The open side of a robot's forearm needs a plate that steadies the wrist opposite its reducer and carries the connections for tools; it sits at the far end of the arm, where weight costs shoulder torque. From the wrist's pitch axis (x forward, z up), the forearm's face ends at x = −68 and has M4 threads at (−125, 10), (−125, −10) and (−78, 23); the wrist's journal takes a 35 × 44 × 5 mm bearing that starts in the plane of that face and brings up to about 600 N across the axis. An M12 socket, four M5 air ports, the wrist's wires and the plugs of a motor at (−93, −6) need their places, and a screwed-on cover closes over it all inside a shell that is 35 mm high each way at the axis and 42 mm at x = −100, both in the forearm's middle. The forearm's face lies 36 mm to the side of that, and 6 mm further out the shell is only 32 and 37 mm high.

The bearing's force lies in the plane of the plate, where a flat sheet is stiff. So 6 mm is enough, and it just takes the bearing. I use 6061-T6, as steel would weigh almost three times as much at the end of the arm.

The three screws alone don't hold the plate. With 4 kN in each and a friction of 0.15, it slips round the upper rear screw at 0.15 × 4000 × (20 + 49) / 125 = 330 N, far below the bearing's 600 N. So a 3 × 14 mm dowel stands next to the front screw, at (−72, 23), flush with the plate's outside. Its hole is reamed through the plate and 9 mm into the forearm once the bearing has found its place, and I ask the forearm's designer for 11 mm of solid metal there. The plate then holds 0.15 × 4000 × (55 + 62 + 6) / 76, or about 970 N.

The outline and windows are laser-cut, and the bearing seat is then bored from the inner face. It is 44.03 mm across, which leaves room for retaining compound, and 5.3 mm deep. A thin lip round a 40 mm hole remains on the outside, and the hole lets the wires out of the hollow journal.

- A 26 × 22 mm window lies over the motor's plugs.
- A 22 × 10 mm window passes the wires. A slot next to it leaves a bridge for their tie.
- The socket has a 12.2 mm hole, and the four air ports are tapped straight into the plate.
- Further threads take the cover, a tie mount and an earth screw. Paint is masked where it must conduct.

The model, in CadQuery:

```python
"""Bearing plate, laid flat: the origin is on the wrist's pitch axis, x points forward, y is the arm's z (up), and z runs outward from the inner face at z = 0."""

import math
import cadquery as cq

FORE_LENGTH = 260
DRAFT = 2
LEAD = 0.5  # lead-in chamfer
SLIP = 0.03  # play of seats that take retaining compound
FLOAT = 0.3  # behind the second bearing of a shaft, which finds its own place before the compound sets
CLEAR_M4 = 4.5
BELT_PITCH, BELT_TEETH, PULLEY_TEETH = 3, 82, 20
MOTOR_Z = -6
WRIST_BEARING = (35, 44, 5)
M12_HOLE = 12.2
ELBOW_SEAM = 120
FORE_BACK = ELBOW_SEAM + 1 - FORE_LENGTH
FORE_RUNGS = tuple((x, high, x, -high, half, n) for x, high, half, n in ((FORE_BACK, 43, 44, 2), (-128, 43, 51, 2.5), (-115, 42, 56, 3.2), (-100, 42, 57, 4), (-70, 40, 57, 4.6), (-35, 37, 57, 5), (-12, 35, 57, 5), (0, 35, 57, 5)))
FORK = 36
PLATE_THICK = 6
PLATE_SCREWS = [(-125, 10), (-125, -10), (-78, 23)]
PLATE_DOWEL = (-72, 23)
PLATE_WINDOW = (26, 22)
WAY = (-112, 22, 10)
TIE_SLOT = (-109.5, 10.5, 13, 5)
TIE = (-72, 9)
EARTH = (-50, -20)
SOCKET = (-112.5, 23)
PORTS = [(x, z) for x in (-98.5, -89.5) for z in (18.5, 27.5)]
COVER_WALL = 2
COVER_SCREWS = [(-71, 29), (-66, -24), (-28, -21), (-111, -23)]


def running(steps):
    """The running total of some steps, from 0."""
    run = [0]
    for step in steps:
        run.append(run[-1] + step)
    return run


def span_at(run, s):
    """The index of the step in which s lies."""
    return max(i for i, start in enumerate(run) if start <= s)


def quarters(rung):
    """A rung's section as four curves; both halves lean in from the parting at y = 0 by the draft."""
    ax, az, bx, bz, half, n = rung
    middle = cq.Vector((ax + bx) / 2, 0, (az + bz) / 2)
    reach = cq.Vector((ax - bx) / 2, 0, (az - bz) / 2)
    lean = half * math.tan(math.radians(DRAFT)) / reach.Length
    fine = []
    for k in range(200):
        t = k * math.pi / 400
        q = math.sin(t) ** (2 / n)
        fine.append((abs(math.cos(t)) ** (2 / n) * (1 - lean * q), q))
    fine.append((0, 1))
    run = running(math.dist(p, q) for p, q in zip(fine, fine[1:]))
    unit = []
    for k in range(6):
        s = run[-1] * k / 6
        i = span_at(run, s)
        unit.append([p + (q - p) * (s - run[i]) / (run[i + 1] - run[i]) for p, q in zip(fine[i], fine[i + 1])])
    unit.append(fine[-1])
    out, back = cq.Vector(0, half, 0), cq.Vector(0, -half, 0)
    curves = []
    for u, v in ((reach, out), (reach, back), (reach * -1, back), (reach * -1, out)):
        ways = [(v - u * lean) * (run[-1] / 6), u * (-run[-1] / 6)]
        points = [middle + u * p + v * q for p, q in unit]
        curves.append(cq.Edge.makeSpline(points, tangents=ways, parameters=[float(k) for k in range(7)], scale=False))
    return curves


def evened(rungs, count=13):
    """Rungs at even steps, on curves that pass through the given ones and never overshoot them."""
    steps = [(math.dist(a[:2], b[:2]) + math.dist(a[2:4], b[2:4])) / 2 for a, b in zip(rungs, rungs[1:])]
    rates = [[(v - u) / h for u, v in zip(a, b)] for a, b, h in zip(rungs, rungs[1:], steps)]
    slopes = [rates[0], *([2 * p * q / (p + q) if p * q > 0 else 0 for p, q in zip(a, b)] for a, b in zip(rates, rates[1:])), rates[-1]]
    run, out = running(steps), []
    for i in range(count - 1):
        s = i * run[-1] / (count - 1)
        k = span_at(run, s)
        t, h = (s - run[k]) / steps[k], steps[k]
        out.append([(1 + 2 * t) * (1 - t) ** 2 * a + t * (1 - t) ** 2 * h * p + t * t * (3 - 2 * t) * b + t * t * (t - 1) * h * q for a, b, p, q in zip(rungs[k], rungs[k + 1], slopes[k], slopes[k + 1])])
    return out + [list(rungs[-1])]


def limb(rungs, wall):
    """The room that lies wall inside a smooth body through the rungs: its trunk, and the dome that closes the end on the side of -y."""
    rows, inner = evened(rungs), []
    for k, row in enumerate(rows):
        before, after = rows[max(k - 1, 0)], rows[min(k + 1, len(rows) - 1)]
        along = cq.Vector(row[0] - row[2], row[1] - row[3], 0).normalized()
        edges = [cq.Vector(after[i] - before[i], after[i + 1] - before[i + 1], 0) for i in (0, 2)]
        a, b = (wall / (1 if row is rows[-1] else along.cross(edge.normalized()).Length) for edge in edges)
        side = wall * math.hypot(1, (after[4] - before[4]) / edges[0].Length)
        inner.append((row[0] - a * along.x, row[1] - a * along.y, row[2] + b * along.x, row[3] + b * along.y, row[4] - side, row[5]))
    trunk = cq.Solid.makeLoft([cq.Wire.assembleEdges(quarters(row)) for row in inner])

    # The last rung is turned half round
    ax, az, bx, bz = inner[-1][:4]
    middle = cq.Vector((ax + bx) / 2, 0, (az + bz) / 2)
    curve = quarters(inner[-1])[1]
    profile = cq.Wire.assembleEdges([curve, cq.Edge.makeLine(curve.endPoint(), middle), cq.Edge.makeLine(middle, curve.startPoint())])
    dome = cq.Solid.revolve(profile, [], 180, middle, middle + cq.Vector(0, 1, 0))
    return trunk, dome


def sheet(body, y, thick):
    """A body's section at y as a sheet, laid flat with z along the sheet's y."""
    beyond = cq.Workplane("XZ", origin=(0, y, 0)).rect(800, 800).extrude(400)
    section = cq.Workplane(obj=body).intersect(beyond, clean=False).faces(">Y").val()
    solid = cq.Solid.extrudeLinear(section, cq.Vector(0, -thick, 0))
    return cq.Workplane(obj=solid).translate((0, -y, 0)).rotate((0, 0, 0), (1, 0, 0), -90)


def opening(x, y, long, wide, radius):
    """A cutter for a rounded rectangle through the plate."""
    return cq.Workplane("XY").box(long, wide, 4 * PLATE_THICK).edges("|Z").fillet(radius).translate((x, y, 0))


def shoulder(bearing):
    """The diameter that lies between a bearing's two rings."""
    return round((bearing[0] + bearing[1]) / 2 + 0.1)


thick = PLATE_THICK
belt_span = (BELT_TEETH - PULLEY_TEETH) * BELT_PITCH / 2  # the distance between the pulleys' centres
motor_x = -math.sqrt(belt_span**2 - MOTOR_Z**2)

trunk, dome = limb(FORE_RUNGS, COVER_WALL + 0.5)
plate = sheet(trunk, -FORK - thick, thick).union(sheet(dome, -FORK - thick, thick), tol=1e-4)

x, long, high = WAY
plate = (
    plate.cut(cq.Workplane("XY").box(12, 100, 4 * thick).translate((FORE_BACK, 0, 0)))
    .cut(opening(motor_x, MOTOR_Z, *PLATE_WINDOW, 5))
    .cut(opening(x, 0, long, high, 3))  # the wrist's wires come out here
)

# Support bearing, seated from the inner face
seat_radius = (WRIST_BEARING[1] + SLIP) / 2
seat_depth = WRIST_BEARING[2] + FLOAT
seat = (
    cq.Workplane("XZ")
    .polyline([(0, 0), (seat_radius + LEAD, 0), (seat_radius, LEAD), (seat_radius, seat_depth), (0, seat_depth)])
    .close()
    .revolve(360, (0, 0, 0), (0, 1, 0))
)

result = (
    plate.cut(seat)
    .copyWorkplane(cq.Workplane("XY", origin=(0, 0, thick)))
    .pushPoints([(0, 0)])
    .hole(shoulder(WRIST_BEARING))
    .pushPoints([TIE_SLOT[:2]])  # leaves a bridge for their tie
    .slot2D(*TIE_SLOT[2:])
    .cutBlind(-thick)
    .pushPoints([SOCKET])
    .hole(M12_HOLE)
    .pushPoints(PLATE_SCREWS)
    .hole(CLEAR_M4)
    .pushPoints([PLATE_DOWEL])  # reamed together with the forearm, once the bearing has found its place
    .hole(3)
    .pushPoints(COVER_SCREWS + [TIE])  # cover and tie mount, M3
    .hole(3)
    .pushPoints([EARTH])  # earth screw, M4
    .hole(4)
    .pushPoints(PORTS)  # air ports, M5
    .hole(5)
)
```
